Each end of a covered table axis is open and shows its belt and rail. Please close it. Datum: the middle of the axis, on top of the deck.

The bed behind offers M4 threads at ±47.5, 7 up. The cover offers M3 threads at ±59.5, 25 up; it is 127 wide and its top is 29 up. Between the bed's end and the edge of the deck or console lies a 6 mm gap. A foam strip, 8 wide and 109 long, fills it and has to hang from your part.

At the front end, the belt's tensioning screw sits behind the part, 29 to one side and 4 up, so a fitter must be able to take the part off with the cover in place. It holds up its end of the cover, about 0.35 kg, and takes knocks and drips of paste. 1,200 a year.

This is a flat closing plate that has to come off easily, so four screws from the front hold it: two M4 into the bed, and two M3 that carry the cover's end. With it off, a key runs straight over the console to the tensioning screw.

The outline follows the cover: 127 wide, up to 29 above the deck, with 1.5 radii at the top corners. The lower edge stays 0.8 above the deck, so the plate seats on the bed's end and not on the deck.

It is 6 thick, the same as the gap below. The lower edge thus spans the gap and gives the foam strip a face to stick to.

6061 bar is milled to outline and drilled, then powder-coated, as this face is seen and wiped.

The model, in FreeCAD:

```python
"""Y end plate."""

import FreeCAD as App
import Part
from FreeCAD import Vector

SIDES = (-1, 1)
CLEAR = {3: 3.4, 4: 4.5, 5: 5.5, 6: 6.6, 8: 9}
Y_END_T = 6
Y_COVER_W = 127
Y_COVER_H = 29
Y_END_GAP = 0.8
Y_BED_PORT, Y_COVER_PORT = (47.5, 7), (59.5, 25)  # x from the middle, z above the deck

plate = Part.makeBox(Y_COVER_W, Y_END_T, Y_COVER_H - Y_END_GAP, Vector(-Y_COVER_W / 2, 0, Y_END_GAP))

# Round the two top corners
corners = [
    e for e in plate.Edges
    if abs(e.CenterOfMass.x) > Y_COVER_W / 2 - 0.01 and e.CenterOfMass.z > Y_COVER_H - 0.01
]
plate = plate.makeFillet(1.5, corners)

holes = []
for (x, z), m in ((Y_BED_PORT, 4), (Y_COVER_PORT, 3)):
    for s in SIDES:
        holes.append(Part.makeCylinder(CLEAR[m] / 2, Y_END_T + 2, Vector(s * x, -1, z), Vector(0, 1, 0)))

result = plate.cut(holes)
Part.show(result)
```
